Each axis of a small levelling gimbal needs a worm between its gear motor and a bronze toothed sector. It must hold the axis when power is off, as there is no brake. Datum: the mesh point on the worm's axis, z toward the motor, mm.

The sector is part of a 100-tooth wheel, module 0.8, pressure angle 20°, cut for a single-start right-hand worm; its pivot is 45.6 from the worm's axis. It takes up to 1 N m.

The motor's shaft is 3 in diameter, 2.5 over its flat, and reaches from z = 12 to 2. Screw heads at the motor end at z = 8.9. At the other end a 683 bearing (3 by 7 by 3) sits from z = −9.5 to −12.5, and only its inner ring may be touched. Dry air, rare use, 40 a year.

The centre distance fixes the pitch diameter: 2 × 45.6 − 80 = 11.2. One start of module 0.8 on it has a lead angle of 4.1°, so the thread holds itself while friction is above about 0.07. Stainless 303 runs against the bronze and turns easily.

At 1 N m the sector pushes along the worm with 1 / 0.04 = 25 N. Contact reaches about 2.2 to each side of the mesh point; the thread runs from −5 to 3.5 and covers it.

Journal and thread are turned in one chucking, so they run true to each other. The journal is 2.98, for retaining compound, behind a nose of 4.2 that touches only the inner ring. From the motor's end a bore of 3.02 takes the shaft. An M2.5 set screw at z = 6 bears on its flat, through a hub of 9 with 3 of wall for thread. The hub ends at 8.5, clear of the screw heads.

CAD program (FreeCAD, mm):

```python
"""Worm. Single start, right-handed. Its axis is z, with the mesh at z = 0 and the motor toward +z."""

import math
import FreeCAD as App
import Part
from FreeCAD import Vector

MODULE = 0.8
WORM_PITCH_D = 11.2
PRESSURE_ANGLE = 20
WORM_LEAD = math.pi * MODULE
EAR_Y = -9.5
WORM_BEARING = (3, 7, 3)
GLUE_PLAY = 0.02
SLIP = 0.02
WORM_FROM, WORM_TO, WORM_HUB_D, WORM_HUB_END, WORM_NOSE_D, WORM_SET_Y, WORM_BORE_L = -5, 3.5, 9, 8.5, 4.2, 6, 9
N20_SHAFT = 3  # shaft diameter
WORM_END = EAR_Y - WORM_BEARING[2] - 0.5
WORM_NOSE_L = 1
LEAD_IN = 0.3


def bore(body, points, d, depth, way=(0, 0, -1)):
    """Holes of diameter d that start at the points and run that way."""
    for p in points:
        body = body.cut(Part.makeCylinder(d / 2, depth, Vector(*p), Vector(*way)))
    return body


def seat(body, points, d, depth, way=(0, 0, -1)):
    """Holes that something fits into, each with its lead-in."""
    body = bore(body, points, d, depth, way)
    for p in points:
        body = body.cut(Part.makeCone(d / 2 + LEAD_IN, d / 2, LEAD_IN, Vector(*p), Vector(*way)))
    return body


def section(*outline):
    """A face in the XZ plane from its (radius, height) corners."""
    points = [Vector(r, 0, z) for r, z in outline]
    return Part.Face(Part.makePolygon(points + points[:1]))


def turned(*outline):
    """A body of revolution about z from its (radius, height) corners."""
    return section(*outline).revolve(Vector(0, 0, 0), Vector(0, 0, 1), 360)


tip, root, hub = WORM_PITCH_D / 2 + MODULE, WORM_PITCH_D / 2 - 1.25 * MODULE, WORM_HUB_D / 2
half = lambda r: WORM_LEAD / 4 + (r - WORM_PITCH_D / 2) * math.tan(math.radians(PRESSURE_ANGLE))
journal, end, nose = (WORM_BEARING[0] - GLUE_PLAY) / 2, WORM_END, EAR_Y + WORM_NOSE_L

lead = Part.Wire(Part.makeHelix(WORM_LEAD, WORM_LEAD, WORM_PITCH_D / 2).Edges)
profile = section((root, -half(root)), (tip + 0.2, -half(tip + 0.2)), (tip + 0.2, half(tip + 0.2)), (root, half(root)))
groove = lead.makePipeShell([profile.OuterWire], True, True)

worm = turned((0, end), (journal - LEAD_IN, end), (journal, end + LEAD_IN), (journal, EAR_Y), (WORM_NOSE_D / 2, EAR_Y), (WORM_NOSE_D / 2, nose),
              (hub, nose), (hub, WORM_FROM), (tip, WORM_FROM), (tip, WORM_TO), (hub, WORM_TO), (hub, WORM_HUB_END), (0, WORM_HUB_END))
for k in range(math.floor(WORM_FROM / WORM_LEAD) - 1, math.ceil(WORM_TO / WORM_LEAD) + 1):
    worm = worm.cut(groove.translated(Vector(0, 0, k * WORM_LEAD)))
worm = seat(worm, [(0, 0, WORM_HUB_END)], N20_SHAFT + SLIP, WORM_BORE_L)
worm = bore(worm, [(0, hub, WORM_SET_Y)], 2.5, hub, (0, -1, 0))

result = worm
Part.show(result)
```
